The rear end of a servo motor carries brake, bearing and encoder. Distances run rearward from the stator housing's end.
- Stator housing: 80 square with relieved corners, bore Ø74, O-ring cord 1.5. Ø3 dowel, 4 proud, on Ø82 at 211°. Four M4 tie screws on Ø83 from 58°, entering 7.5.
- Brake: Ø66 body, back face at 6, three M3 x 10 from behind on Ø60 from 45°.
- Bearing: Ø35 x 11, from 7 to 18, bonded; 131 N radial, 237 N rearward. Its retainer has three M3 screws on Ø42 from 90°.
- Encoder base: seated at 16, centred by a Ø49.2 bore, three M2.5 on Ø57 from 105°.
- Cover: four M3 on Ø80 from 31°, pegs Ø5 entering 1.5.
- Encoder lead: Ø6.4, 44 above the axis. Its 7.6 hexagonal ring, behind 16, must resist forward pull.
- IP65; 30,000 a year.

Many seats and threads meet in 16 mm of body, which suits one A380 die casting with turned fits, drilled and tapped, then painted with its seats masked.

A 4 mm wall separates brake from encoder. In front, a Ø66.06 pilot, 1.5 deep, centres the brake. Behind, a Ø49 boss holds the bearing in a Ø35.02 seat, which leaves a film for the adhesive. That diameter also leaves 2 mm of metal on each side of the M3 retainer threads, and it centres the encoder base.

Round the boss runs a trough 6 deep, so the brake's 3 mm screw heads stay below the rear face. Three lugs reach into it for the encoder's screws. Small cored holes thin the heavy spots between threads.

The spigot is Ø73.95 and 4.8 long, with a 1.2 deep O-ring groove. On top, a fork 3 thick has a 6.5 slot: the lead drops in, but its 7.6 ring cannot pull through.

CAD program (build123d, mm):

```python
"""Rear housing."""

import math
from build123d import *

FLANGE = 80
MOUNT_PCD = 90
TIE_PCD = 83
TIE_ANGLE = 58
CAST_DRAFT = 1.5
CAST_FILLET = 0.6
DRAFT = 1
LEAD_IN = 0.5
RELIEF_R = 5.5  # room for the heads of the mounting bolts
BODY_EDGE_R = 1.5
HOUSING_END_AT = 107
REAR_END_AT = 123
STATOR_D = 74
SPIGOT_H = 4.8
SPIGOT_PLAY = 0.05
GLAND_DEPTH = 1.2
GLAND_W = 2
GLAND_LAND = 1.3
DOWEL_D = 3
DOWEL_ANGLE = 211
DOWEL_PCD = 82
DOWEL_DEPTH = 4.5
REAR_BEARING = (15, 35, 11, 21.4)  # 6202: it takes the thrust, and lasts 24,000 h at the rated loads
REAR_BEARING_AT = 114
BOND_PLAY = 0.02  # the rear outer ring is bonded, so that the rotor has no end play
RETAINER_PCD = 42
BRAKE_BACK_AT = 113
BRAKE_D = 66
BRAKE_PCD = 60
BRAKE_MOUNT_ANGLE = 45
CAVITY_D = 68
REAR_WALL = 4
REAR_BOSS_D = 49
REAR_SHOULDER_D = 30
BRAKE_PILOT_H = 1.5
BRAKE_LEAD_IN = 0.3
TIE_THREAD_L = 9
EAR_CORE_D = 5
EAR_CORE_DEPTH = 4.5
BOSS_CORE_PCD = 43.4
BOSS_CORE_D = 3
BOSS_CORE_DEPTH = 8
WALL_CORE_PCD = 76
WALL_CORE_D = 4
WALL_CORE_DEPTH = 10
FORK = (12.4, 8.6, 3)  # it holds back the encoder lead's crimp ring
ENCODER_PCD = 57
ENCODER_ANGLE = 105
ENCODER_BOSS_D = 6.4
LID_PCD = 80
LID_ANGLE = 31
LID_PEG_D = 5
LID_PEG_DEPTH = 1.5
SIGNAL_D = 6.4
SIGNAL_Y = 44
LEAD_PLAY = 0.1
CLEAR_M3 = 3.4
PITCH = {2.5: 0.45, 3: 0.5, 4: 0.7, 6: 1}
DRILL_POINT = 140
TOP = FLANGE / 2
SIDE = MOUNT_PCD / 2 / math.sqrt(2) - RELIEF_R


def slope(degrees):
    return math.tan(math.radians(degrees))


def polar(pcd, degrees):
    return pcd / 2 * math.cos(math.radians(degrees)), pcd / 2 * math.sin(math.radians(degrees))


def pattern(pcd, count, first):
    return [polar(pcd, first + k * 360 / count) for k in range(count)]


TIES = pattern(TIE_PCD, 4, TIE_ANGLE)
RETAINER_SCREWS = pattern(RETAINER_PCD, 3, 90)
BRAKE_SCREWS = pattern(BRAKE_PCD, 3, BRAKE_MOUNT_ANGLE)
ENCODER_SCREWS = pattern(ENCODER_PCD, 3, ENCODER_ANGLE)
LID_SCREWS = pattern(LID_PCD, 4, LID_ANGLE)
DOWEL = polar(DOWEL_PCD, DOWEL_ANGLE)


def section(points):
    """Half a section, as (radius, z), to be revolved about the axis."""
    with BuildSketch(Plane.XZ) as half:
        with BuildLine():
            Polyline(*points, close=True)
        make_face()
    return half.sketch


def discs(places, d, z):
    with BuildSketch(Plane.XY.offset(z)) as spots:
        with Locations(*places):
            Circle(d / 2)
    return spots.sketch


def edges_at(part, z):
    return part.edges().filter_by(Plane.XY).filter_by_position(Axis.Z, z - 0.01, z + 0.01)


def body_outline(z=0, inset=0):
    """The body's section: a square with a relief at each corner."""
    with BuildSketch(Plane.XY.offset(z)) as outline:
        Rectangle(FLANGE - 2 * inset, FLANGE - 2 * inset)
        with GridLocations(FLANGE, FLANGE, 2, 2):
            RectangleRounded(2 * (TOP - SIDE + inset), 2 * (TOP - SIDE + inset), RELIEF_R + inset, mode=Mode.SUBTRACT)
        fillet([v for v in outline.vertices() if max(abs(v.X), abs(v.Y)) > TOP - inset - 0.01], BODY_EDGE_R)
    return outline.sketch


def spigot(bore, z, way):
    """A spigot with its O-ring groove, from its root at z to its tip."""
    r, floor = (bore - SPIGOT_PLAY) / 2, bore / 2 - GLAND_DEPTH
    steps = [(r, 0), (r, GLAND_LAND), (floor, GLAND_LAND), (floor, GLAND_LAND + GLAND_W), (r, GLAND_LAND + GLAND_W), (r, SPIGOT_H - LEAD_IN), (r - LEAD_IN, SPIGOT_H)]
    return [(radius, z + way * along) for radius, along in steps]


def drill_depth(d, length):
    """How deep the point of the tap drill goes for a thread of that length."""
    return length + 2 * PITCH[d] + (d - PITCH[d]) / 2 / slope(DRILL_POINT / 2)


def tapped_holes(places, d, z, length):
    """Blind tapped holes that start at z; a negative length runs to the front."""
    core, way, depth = (d - PITCH[d]) / 2, math.copysign(1, length), abs(length)
    half = [(0, 0), (d / 2, 0), (d / 2, depth), (core, depth), (core, depth + 2 * PITCH[d]), (0, drill_depth(d, depth))]
    with BuildPart() as hole:
        revolve(section([(r, z + way * along) for r, along in half]), Axis.Z)
    return [Pos(*place) * hole.part for place in places]


REAR_L = REAR_END_AT - HOUSING_END_AT
REAR_FLOOR_Z = BRAKE_BACK_AT - HOUSING_END_AT
REAR_SEAT_Z = REAR_BEARING_AT - HOUSING_END_AT
REAR_BOSS_Z = REAR_SEAT_Z + REAR_BEARING[2]
REAR_SEAT_R = (REAR_BEARING[1] + BOND_PLAY) / 2
BRAKE_PILOT_R = BRAKE_D / 2 + 0.03
REAR_THREAD_L = 5.5
LID_THREAD_L = 7.5


def rear_housing_shell():
    cavity, boss, pocket = CAVITY_D / 2, REAR_BOSS_D / 2, REAR_FLOOR_Z + REAR_WALL
    step = REAR_FLOOR_Z - BRAKE_PILOT_H
    with BuildPart() as housing:
        extrude(body_outline(REAR_L), amount=-REAR_L, taper=DRAFT)
        revolve(section([(0, 0), *spigot(STATOR_D, 0, -1), (0, -SPIGOT_H)]), Axis.Z)
        revolve(section([(0, REAR_L), (boss, REAR_L), (boss, REAR_BOSS_Z - 0.3), (boss - 0.3, REAR_BOSS_Z), (0, REAR_BOSS_Z)]), Axis.Z)
        with BuildSketch(Plane.XY.offset(REAR_L)) as fork:
            with Locations((0, TOP)):
                Rectangle(FORK[0], 2 * FORK[1])
            with Locations((0, SIGNAL_Y + FORK[1] / 2)):
                SlotCenterToCenter(FORK[1], SIGNAL_D + LEAD_PLAY, rotation=90, mode=Mode.SUBTRACT)
            fillet(fork.vertices().group_by(Axis.Y)[-1], 1)
        extrude(amount=-FORK[2], taper=CAST_DRAFT)
        # The brake's room and pilot, and the bearing's seat
        revolve(section([
            (0, -SPIGOT_H), (cavity + 0.3, -SPIGOT_H), (cavity, step - CAST_FILLET), (cavity - CAST_FILLET, step),
            (BRAKE_PILOT_R + BRAKE_LEAD_IN, step), (BRAKE_PILOT_R, step + BRAKE_LEAD_IN), (BRAKE_PILOT_R, REAR_FLOOR_Z),
            (REAR_SHOULDER_D / 2, REAR_FLOOR_Z), (REAR_SHOULDER_D / 2, REAR_SEAT_Z), (REAR_SEAT_R, REAR_SEAT_Z),
            (REAR_SEAT_R, REAR_BOSS_Z - LEAD_IN), (REAR_SEAT_R + LEAD_IN, REAR_BOSS_Z), (0, REAR_BOSS_Z)]), Axis.Z, mode=Mode.SUBTRACT)
        # A trough for the heads of the brake's screws, into which three lugs for the encoder reach
        with BuildSketch(Plane.XY.offset(REAR_L)) as trough:
            Circle(cavity)
            Circle(boss + 1, mode=Mode.SUBTRACT)
            with PolarLocations((ENCODER_PCD - ENCODER_BOSS_D) / 2, 3, ENCODER_ANGLE):
                SlotCenterToCenter(ENCODER_BOSS_D, ENCODER_BOSS_D, mode=Mode.SUBTRACT)
            fillet(trough.vertices().filter_by(lambda v: abs(math.hypot(v.X, v.Y) - boss - 1) < 0.01 and abs(v.Y) > 0.01), 2)
        extrude(amount=pocket - REAR_L, taper=2 * CAST_DRAFT, mode=Mode.SUBTRACT)
        fillet(edges_at(housing, pocket), CAST_FILLET)
        # The boss is cored out where the lugs meet it, and the ears and walls between their threads
        extrude(discs(pattern(BOSS_CORE_PCD, 3, ENCODER_ANGLE), BOSS_CORE_D, REAR_BOSS_Z), amount=-BOSS_CORE_DEPTH, taper=2, mode=Mode.SUBTRACT)
        extrude(discs(pattern(DOWEL_PCD, 4, DOWEL_ANGLE)[1:], EAR_CORE_D, 0), amount=EAR_CORE_DEPTH, taper=3, mode=Mode.SUBTRACT)
        extrude(discs(pattern(WALL_CORE_PCD, 8, 22.5), WALL_CORE_D, REAR_L), amount=-WALL_CORE_DEPTH, taper=2, mode=Mode.SUBTRACT)
    return housing.part


with BuildPart() as housing:
    add(rear_housing_shell())
    extrude(discs([DOWEL], DOWEL_D + 0.02, 0), amount=DOWEL_DEPTH, mode=Mode.SUBTRACT)
    add(tapped_holes(TIES, 4, 0, TIE_THREAD_L), mode=Mode.SUBTRACT)
    extrude(discs(BRAKE_SCREWS, CLEAR_M3, REAR_FLOOR_Z), amount=REAR_WALL, mode=Mode.SUBTRACT)
    add(tapped_holes(RETAINER_SCREWS, 3, REAR_BOSS_Z, -REAR_THREAD_L), mode=Mode.SUBTRACT)
    add(tapped_holes(ENCODER_SCREWS, 2.5, REAR_L, -REAR_THREAD_L), mode=Mode.SUBTRACT)
    add(tapped_holes(LID_SCREWS, 3, REAR_L, -LID_THREAD_L), mode=Mode.SUBTRACT)
    extrude(discs(LID_SCREWS, LID_PEG_D + 0.2, REAR_L), amount=-LID_PEG_DEPTH, mode=Mode.SUBTRACT)

result = housing.part
```
